A toy quadcopter's hollow arm is open below. This part closes it, houses the rotor's gear and stands on the ground. Datum: rotor axis, x along the arm toward the body, y to the left of x seen from above, ground z = 0.

- The arm's edge lies at z = 30. Its half width is 6.3 mm at the axis and grows 0.048 mm per mm, up to the body at x = 71 - 0.8 y and, at the corner beyond y = -8.1, at x = 87.4 + 1.23 y. A round end of 14.2 mm radius surrounds the axis and narrows to a 6 mm radius at x = 15.5.
- Bosses with pilots for 1.4 mm screws end at z = 24.5 at (23, ±4.65), (55, -6.2) and (49, 5.9), with tips 2.9 mm wide, and at z = 26.5 at (-15.3, 0).
- Gear: 11.4 mm radius, z = 23.6 to 25.8. The shaft's head ends at z = 20.8 and must be caught when a propeller is pushed on.
- Motor: 8.5 mm wide at x = 13, lower face at z = 28.3; it must not drop. Its pinion has a 2.3 mm radius.
- A clip-on guard enters from outside, above the gear.
- Damp grass; 100,000 a year; walls of at least 0.9 mm.

Cup, arm floor and foot are one ABS injection moulding, because all of them open upward and the core can leave in one direction. The ear for the screw at x = -15.3 bulges into the cup. Outside, it narrows downward by 0.6° for the mould's lower half; inside the cup the same lean would hold the core by an undercut of 0.07 mm, so its faces there narrow upward by 0.6°. The foot is hollow: solid plastic there would sink and add mass. The shell is 0.9 to 1.3 mm thick. It is thinnest in the arm's sides, just above the inner bevel of the two lower edges. That bevel is 0.63 mm and makes the edges 1 mm thick; one of 0.45 mm would leave them 0.88 mm, 0.02 mm less than asked. The dimple under the arm's floor at x = 29 is only 0.08 mm deep and leaves 0.92 mm; at 0.2 mm deep it would leave 0.8 mm, 0.1 mm less than asked.

A rib inside the foot ends at z = 20.6, 0.2 mm under the shaft's head. The shaft turns free of it in flight, but a push on the propeller goes straight down into the foot. Two posts beside the pinion end 0.15 mm under the motor and keep it up. They pass the pinion's teeth by about 0.6 mm.

Five screws enter from below, with their heads sunk. At two of the bosses the pads rise 1 mm round the tip and place the cover before it is screwed.

A slot 3.5 mm high in the outer rim takes the guard, above the gear; ribs inside it form a sill. Two arc slots 1.5 mm wide drain the cup, but not the foot below them: without an outlet of its own it would hold about 1.2 ml of water. A 3 mm hole through its sole at (-2.5, 0), 0.8 mm clear of the rib, lets that out.

CAD program (FreeCAD, mm):

```python
"""Front left arm cover."""

import math
import FreeCAD as App
import Part
from FreeCAD import Vector

WALL, PLATE = 0.92, 1  # of the shells, and of the small flat pieces
DRAFT = 1  # degrees
RIB_DRAFT = 0.6  # degrees
SHUT_DRAFT = 3  # degrees, where steel shuts on steel
GAP = 0.15  # between the posts and the motor
SEAM_Z = 30  # where the arm and this cover meet
ARM_CLEAR = 1.7
ARM_BOSS = 2.9
ARM_HEAD = 3
ROTOR_XY = 76
END_Y = -1
ARM_ANGLE = 39
ARM_HALF, ARM_FLARE = 6.3, 0.048  # half width at the rotor's axis, and its growth along x
ARM_SOLE_Z, ARM_SOLE_BEVEL, ARM_SPAN = 22.3, 1, (13, 95)
SOLE_DIMPLE = 29
DIMPLE_D = 1
SOLE_PANEL, SOLE_PANEL_H = [(24.5, -2.7, 2.5), (90, -5.6, 0), (90, 5.6, 0), (24.5, 2.7, 2.5)], 0.4
ARM_SCREW_X, ARM_SCREW_IN, ARM_SEAT_Z = (23, 49, 55), 2.75, 23.6
ARM_PILOT_SEAT = 1  # two of the cover's pads rise round their bosses and place it
ROOT_BOTTOM_X = 21
ROOT_Y = -21
POD_R, PEAR_X, PEAR_R = 14.2, 15.5, 6
POD_Z = 19
EAR_X = -15.3
EAR_D = 5.1
EAR_Z = 26.5
GUARD_SLOT_Z, GUARD_SLOT_ANGLE = EAR_Z, 50
GUARD_RIB_ANGLE = 30
GUARD_SILL_R = 11.9
DRAIN_R, DRAIN_W, DRAIN_ARC, PINION_HOLE = 11, 1.5, 44, 3
DRAIN_HOLE, DRAIN_HOLE_D = (-0.5, 7.5), 1.2
FOOT_DRAIN, FOOT_DRAIN_D = (-2.5, 0), 3  # through the foot's sole, clear of its rib
FOOT_TOP = [(-12.8, -2.8, 1), (-10.3, -4.8, 2), (3.6, -4.8, 1), (3.6, 4.8, 1), (-10.3, 4.8, 2), (-12.8, 2.8, 1)]
FOOT_SOLE = [(-6.2, -1.9, 1), (-4.8, -3.1, 1.5), (3.2, -3.1, 1), (3.2, 3.1, 1), (-4.8, 3.1, 1.5), (-6.2, 1.9, 1)]
MOTOR_Z = 28.3
MOTOR_POST = (14, 3.8)
MOTOR_POST_D = 1.8
MODULE = 0.4
PINION_TEETH = 9
GEAR_TEETH = 56
MOTOR_X = MODULE * (PINION_TEETH + GEAR_TEETH) / 2
GEAR_HUB_Z = (21.6, 28)
SHAFT_HEAD = 0.8
SHAFT_DROP = 0.2


def lean(height, degrees=DRAFT):
    return abs(height) * math.tan(math.radians(degrees))


def both_sides(half):
    """The points of the left side, then their mirror images on the right."""
    return [*half, *((-x, *rest) for x, *rest in reversed(half) if x)]


def rect(x0, x1, y0, y1, r=0):
    (x0, x1), (y0, y1) = sorted((x0, x1)), sorted((y0, y1))
    return [(x0, y0, r), (x1, y0, r), (x1, y1, r), (x0, y1, r)]


def outline(corners, z=0, inset=0):
    """A closed wire at height z through anticlockwise corners (x, y, radius), moved inward by inset."""
    points, turns = [Vector(x, y, z) for x, y, _ in corners], []
    for k, (_, _, r) in enumerate(corners):
        point = points[k]
        come = (point - points[k - 1]).normalize()
        go = (points[(k + 1) % len(points)] - point).normalize()
        angle = math.atan2(come.cross(go).z, come.dot(go))
        inward = Vector(0, 0, 1).cross(come + go).normalize()
        point = point + inward * (inset / math.cos(angle / 2))
        r = r and max(r - math.copysign(1, angle) * inset, 0.2)
        reach = r * math.tan(abs(angle) / 2)
        middle = point + inward * math.copysign(r / math.cos(angle / 2) - r, angle)
        turns.append((point - come * reach, middle, point + go * reach, r))
    edges = []
    for k, (start, middle, end, r) in enumerate(turns):
        if r:
            edges.append(Part.Arc(start, middle, end).toShape())
        edges.append(Part.LineSegment(end, turns[(k + 1) % len(turns)][0]).toShape())
    return Part.Wire(edges)


def pear(r0, x0, r1, x1, z):
    """A closed wire round a large circle at x0 and a small one at x1."""
    c = (r0 - r1) / (x1 - x0)
    s = math.sqrt(1 - c * c)
    a, b = Vector(x0 + r0 * c, r0 * s, z), Vector(x1 + r1 * c, r1 * s, z)
    a2, b2 = Vector(a.x, -a.y, z), Vector(b.x, -b.y, z)
    return Part.Wire([
        Part.Arc(a, Vector(x0 - r0, 0, z), a2).toShape(),
        Part.LineSegment(a2, b2).toShape(),
        Part.Arc(b2, Vector(x1 + r1, 0, z), b).toShape(),
        Part.LineSegment(b, a).toShape(),
    ])


def ruled(*wires):
    return Part.makeLoft(list(wires), True, True)


def prism(corners, z0, z1, draft=0, inset=0):
    """Has the outline's size at z0 and narrows by the draft toward z1; a negative draft widens it."""
    if not draft:
        return Part.Face(outline(corners, z0, inset)).extrude(Vector(0, 0, z1 - z0))
    return ruled(outline(corners, z0, inset), outline(corners, z1, inset + lean(z1 - z0, draft)))


def post(x, y, root_z, tip_z, d, draft=DRAFT):
    """A boss or core pin that measures d at its tip and widens toward its root."""
    height = abs(tip_z - root_z)
    base, way = Vector(x, y, root_z), Vector(0, 0, math.copysign(1, tip_z - root_z))
    if not draft:
        return Part.makeCylinder(d / 2, height, base, way)
    return Part.makeCone(d / 2 + lean(height, draft), d / 2, height, base, way)


def turned(shape, degrees):
    return shape.rotated(Vector(0, 0, 0), Vector(0, 0, 1), degrees)


def arm_place():
    angle = math.radians(ARM_ANGLE)
    heading = math.degrees(math.atan2(-END_Y * math.sin(angle), -math.cos(angle)))
    return App.Placement(Vector(ROTOR_XY, END_Y * ROTOR_XY, 0), App.Rotation(Vector(0, 0, 1), heading))


def half_width(x):
    return ARM_HALF + ARM_FLARE * x


def beam(half_section):
    """A beam along x from half of its cross-section, which is a function of x."""
    wires = []
    for x in ARM_SPAN:
        points = [Vector(x, y, z) for y, z in both_sides(half_section(x))]
        wires.append(Part.makePolygon(points + [points[0]]))
    return ruled(*wires)


def beam_bottom(inset=0):
    def half_section(x):
        y, sole = half_width(x) - inset, ARM_SOLE_Z + inset
        knee_y, bevel = y - lean(SEAM_Z - sole, SHUT_DRAFT), ARM_SOLE_BEVEL - inset * 0.4
        return [(y, SEAM_Z), (knee_y, sole + bevel), (knee_y - bevel, sole)]

    return beam(half_section)


def root_limit():
    """What is kept of a left arm below the seam, in the arm's coordinates."""
    corners = rect(ROOT_BOTTOM_X, 2 * ROTOR_XY, ROOT_Y, END_Y * 2 * ROTOR_XY)
    limit = prism(corners, SEAM_Z + 6, SEAM_Z - 32, SHUT_DRAFT, -lean(6, SHUT_DRAFT))
    return limit.transformed(arm_place().inverse().toMatrix())


def pod_outline(z, inset):
    return pear(POD_R - inset, 0, PEAR_R - inset, PEAR_X, z)


def arm_bottom_skin(inset=0):
    taper, bevel = lean(SEAM_Z - POD_Z, 1.5), 0.5 - inset * 0.3
    pod = ruled(
        pod_outline(SEAM_Z, inset),
        pod_outline(POD_Z + inset + bevel, inset + taper),
        pod_outline(POD_Z + inset, inset + taper + bevel),
    )
    foot = ruled(outline(FOOT_TOP, POD_Z + 1.2, inset * 1.07), outline(FOOT_SOLE, inset * 1.3, inset * 1.02))
    return pod.fuse(beam_bottom(inset)).fuse(foot).removeSplitter()


def arm_screws():
    """Two by the pod and two by the root, where the arm's longer side has its screw further in."""
    near, short, long = ARM_SCREW_X
    return [(x, way * END_Y * (half_width(x) - ARM_SCREW_IN)) for x, way in ((near, 1), (near, -1), (long, 1), (short, -1))]


def guard_slot():
    reach, half = POD_R + 1, (POD_R + 1) * math.tan(math.radians(GUARD_SLOT_ANGLE))
    inner = half * POD_R / 2 / reach
    corners = [(-reach, -half, 0), (-POD_R / 2, -inner, 0), (-POD_R / 2, inner, 0), (-reach, half, 0)]
    return prism(corners, GUARD_SLOT_Z, SEAM_Z + 1, -SHUT_DRAFT)


def drain_slot(middle):
    def at(r, degrees):
        return Vector(r * math.cos(math.radians(degrees)), r * math.sin(math.radians(degrees)), 0)

    start, end, half = middle - DRAIN_ARC / 2, middle + DRAIN_ARC / 2, DRAIN_W / 2
    inner, outer = DRAIN_R - half, DRAIN_R + half
    wire = Part.Wire([
        Part.Arc(at(outer, start), at(outer, middle), at(outer, end)).toShape(),
        Part.Arc(at(outer, end), at(DRAIN_R, end) + at(half, end + 90), at(inner, end)).toShape(),
        Part.Arc(at(inner, end), at(inner, middle), at(inner, start)).toShape(),
        Part.Arc(at(inner, start), at(DRAIN_R, start) + at(half, start - 90), at(outer, start)).toShape(),
    ])
    return Part.Face(wire).extrude(Vector(0, 0, 3)).translated(Vector(0, 0, POD_Z - 1))


def arm_bottom():
    """The left arm's lower half, with the pod's cup and the foot."""
    bottom = arm_bottom_skin()
    bottom = bottom.fuse(prism(SOLE_PANEL, ARM_SOLE_Z + 0.2, ARM_SOLE_Z - SOLE_PANEL_H, 10))
    bottom = bottom.cut(arm_bottom_skin(WALL))
    bottom = bottom.cut(prism(SOLE_PANEL, ARM_SOLE_Z + WALL + 0.1, ARM_SOLE_Z + PLATE - SOLE_PANEL_H, 10, PLATE))
    bottom = bottom.cut(post(SOLE_DIMPLE, 0, POD_Z, ARM_SOLE_Z + PLATE - SOLE_PANEL_H - WALL, DIMPLE_D, 15))  # leaves a full wall

    # Two posts beside the pinion keep the motor up in its tower
    for way in (-1, 1):
        bottom = bottom.fuse(post(MOTOR_POST[0], way * MOTOR_POST[1], POD_Z + WALL / 2, MOTOR_Z - GAP, MOTOR_POST_D))

    # A rib in the foot catches the shaft when its propeller is off or is pushed on
    catch = prism(rect(0, POD_R / 2, -WALL / 2, WALL / 2), POD_Z + WALL / 2, 0, -RIB_DRAFT)
    bottom = bottom.fuse(catch.common(arm_bottom_skin(WALL / 2)))
    bottom = bottom.fuse(prism(rect(0, FOOT_TOP[2][0], -WALL / 2, WALL / 2), POD_Z + WALL / 2, GEAR_HUB_Z[0] - SHAFT_HEAD - SHAFT_DROP))

    screws = arm_screws()
    seats, boss_z = screws[1:3], ARM_SEAT_Z + WALL
    for x, y in screws:
        top = boss_z + ARM_PILOT_SEAT * ((x, y) in seats)
        pad = prism(rect(x - 2.5, x + 2.5, y - math.copysign(2.5, y), 3 * y, 2.2), ARM_SOLE_Z, top)
        if (x, y) in seats:
            pad = pad.cut(post(x, y, boss_z + ARM_PILOT_SEAT, boss_z, ARM_BOSS + 0.06, 8))
        bottom = bottom.fuse(pad.common(beam_bottom(WALL / 2)))
    for x, y in screws:
        head = rect(x - ARM_HEAD / 2, x + ARM_HEAD / 2, y - math.copysign(ARM_HEAD / 2, y), 3 * y, 1.45)
        bottom = bottom.cut(prism(head, ARM_SEAT_Z, ARM_SOLE_Z - 1))
        bottom = bottom.cut(post(x, y, ARM_SOLE_Z, ARM_SEAT_Z + 2, ARM_CLEAR, 0))

    # Ear, which narrows downward outside the cup and upward inside it, and the guard's slot with a rib at each end
    r = EAR_D / 2
    ear = [(EAR_X - r, -r, r - 0.1), (EAR_X + 2.3, -r, 0), (EAR_X + 2.3, r, 0), (EAR_X - r, r, r - 0.1)]
    bottom = bottom.fuse(prism(ear, EAR_Z, POD_Z, RIB_DRAFT))
    bottom = bottom.fuse(prism(rect(EAR_X + 1.9, EAR_X + r + 0.2, -r, r), POD_Z + WALL / 2, EAR_Z, RIB_DRAFT))
    bottom = bottom.cut(post(EAR_X, 0, POD_Z - 1, EAR_Z - WALL, ARM_HEAD, RIB_DRAFT))
    bottom = bottom.cut(post(EAR_X, 0, POD_Z, EAR_Z + 1, ARM_CLEAR, 0))
    for way in (-1, 1):
        rib = prism(rect(POD_R - 0.6, POD_R + 0.7, -0.55, 0.55), SEAM_Z, GUARD_SLOT_Z - 0.5, DRAFT)
        bottom = bottom.fuse(turned(rib, 180 + way * (GUARD_SLOT_ANGLE + 3)))
    bottom = bottom.cut(guard_slot())
    for way in (-1, 1):
        rib = prism(rect(GUARD_SILL_R, POD_R - 0.6, -WALL / 2, WALL / 2), GUARD_SLOT_Z, POD_Z + WALL / 2, -RIB_DRAFT)
        bottom = bottom.fuse(turned(rib, 180 + way * GUARD_RIB_ANGLE))

    # Two drain slots, two small holes, and the hole under the pinion
    for middle in (90, 270):
        bottom = bottom.cut(drain_slot(middle))
    bottom = bottom.cut(post(MOTOR_X, 0, POD_Z - 1, POD_Z + 2, PINION_HOLE, 0))
    for way in (-1, 1):
        bottom = bottom.cut(post(DRAIN_HOLE[0], way * DRAIN_HOLE[1], POD_Z - 1, POD_Z + 2, DRAIN_HOLE_D, 0))
    bottom = bottom.cut(post(*FOOT_DRAIN, -1, 2, FOOT_DRAIN_D, 0))  # the foot's own drain

    return bottom.common(root_limit()).removeSplitter()


result = arm_bottom()
Part.show(result)
```
